Rotating housing of a drone's outrunner motor; the propeller's hub stands on it. Heights are from the plane on which the magnet ring's upper end and the shaft's spacer bear.

- Magnet ring: 85.5 mm outside, 24.5 mm long, bonded below the plane.
- Windings reach to 2 mm below the plane.
- Shaft: a 13.01 mm seat to be pressed in from above; its 16 mm head bears 5.5 mm above the plane.
- Propeller hub: a 40 mm disc at the head's level, held by four M3 screws on a 22 mm square.
- Fixed base: an 84 mm flange, top at -30.5 mm, on a face at -33.5 mm. Spray and dust must be kept out there.
- 127 N of lift, 4.3 N m, 4,200 rpm.
- 1,800 pieces a year.

Every working face shares one axis, and at 4,200 rpm any offset shakes the arm. So the bell is turned from 6061 bar, with the ring's bore and the shaft's bore cut true to each other.

The skirt is 88 mm outside and 85.56 mm inside, a 1.2 mm wall that the bonded steel ring backs up. It runs 2 mm past the base flange's top, 0.8 mm away all round, and stops 1 mm above the fixed face. That labyrinth should keep out spray without a rubbing seal, which a rinsing test must show.

The roof is 2.5 mm thick, rising to 5.5 mm under the 40 mm hub pad, so the M3 threads get 5.5 mm of metal. They pass the torque straight from bell to propeller. The shaft's bore is 12.97 mm, 0.04 mm under its seat, and lift pulls the pad against the shaft's head instead of relying on the press fit.

CAD program (CadQuery, mm):

```python
"""Motor bell, with the propeller's side up. The plane from which the brief gives heights lies at z = 44.5."""

import cadquery as cq

RING_D = 85.5
RING_Z = (20, 44.5)
BELL_D = 88
BELL_Z = (12, 47)
BELL_PAD = (40, 50)
BELL_BORE = 12.97
PROP_HOLE = 11


def lathe(points):
    """A half section (radius, z), to revolve about Z."""
    return cq.Workplane("XZ").polyline(points).close()


CORNERS = [(1, -1), (1, 1), (-1, 1), (-1, -1)]  # signs of x and y of the four screw holes
PROP_HOLES = [(sx * PROP_HOLE, sy * PROP_HOLE) for sx, sy in CORNERS]

(rim, top), (pad, pad_z), bore, roof, r = BELL_Z, BELL_PAD, RING_D / 2 + 0.03, RING_Z[1], BELL_BORE / 2

result = (
    lathe([(r, roof), (bore, roof), (bore, rim + 0.3), (bore + 0.3, rim), (BELL_D / 2, rim), (BELL_D / 2, top - 1), (BELL_D / 2 - 1, top),
           (pad / 2, top), (pad / 2, pad_z), (r + 0.3, pad_z), (r, pad_z - 0.3)])
    .revolve(360, (0, 0), (0, 1))
    .copyWorkplane(cq.Workplane("XY", origin=(0, 0, pad_z)))
    .pushPoints(PROP_HOLES)
    .hole(2 * 1.5)
)
```
